A hose reel stands on a beam that is much narrower than the reel. Design the foot that joins a pair of the stand's legs and fixes them on the beam. Count y across the beam, from its middle.

The beam is 50 mm wide, and its top is flat over the middle 41 mm, between rounded corners. M8 bolts pass down through it at y = ±11 mm. The legs are stainless box tubes, 40 × 20 mm, with the 20 mm side along y, centred on y = ±196 mm. They lean 14° along the beam and are cut level at the bottom, 10 mm above the beam. Their tops are open.

Each leg presses down with up to 250 N, braking included. The place is wet. There are two per machine, so 120 a year.

The legs land 171 mm outside the beam's edges, so this foot is a short double cantilever. A flat bar of 304, 10 mm thick, fills the height given and needs no ribs. It welds to the stainless legs and is passivated with them.

It is 424 mm long, 6 mm past each leg's outer face, and 52 mm wide. A leaning leg's cut end measures 41 mm, so about 5 mm remains on both sides for the weld.

The worst section is at a bolt, 185 mm from the leg: 250 × 185 = 46 Nm. With the 9 mm hole taken out, 43 × 10 mm gives 717 mm³ and 64 MPa, against about 205 MPa yield.

The outline is laser-cut. The two bolt holes are drilled in a jig, so that they match the beam's.

A plain bar would shut the legs at the bottom, and water that runs in at their open tops would stand in them. So a 6 mm hole goes through the foot under the middle of each leg, at y = ±196 mm, and drains it. These two are drilled along with the bolt holes, and lie where the foot carries next to no bending.

The part in CadQuery (millimetres):

```python
"""Skid."""

import cadquery as cq

SIDES = (-1, 1)
CLEAR = {3: 3.2, 4: 4.5, 5: 5.5, 6: 6.6, 8: 9, 12: 13.5, 14: 15}
HEAVY_T = 10
SKID_W = 52
SKID_L = 424
SKID_BOLT = 11
LEG_Y = 196

result = (
    cq.Workplane("XY")
    .rect(SKID_W, SKID_L)
    .extrude(HEAVY_T)
    .edges("|Z")
    .fillet(4)
    .faces(">Z")
    .workplane(origin=(0, 0, HEAVY_T))
    .pushPoints([(0, s * SKID_BOLT) for s in SIDES])
    .hole(CLEAR[8])
    .faces(">Z")
    .workplane(origin=(0, 0, HEAVY_T))
    .pushPoints([(0, s * LEG_Y) for s in SIDES])
    .hole(6)  # they drain the legs
)
```
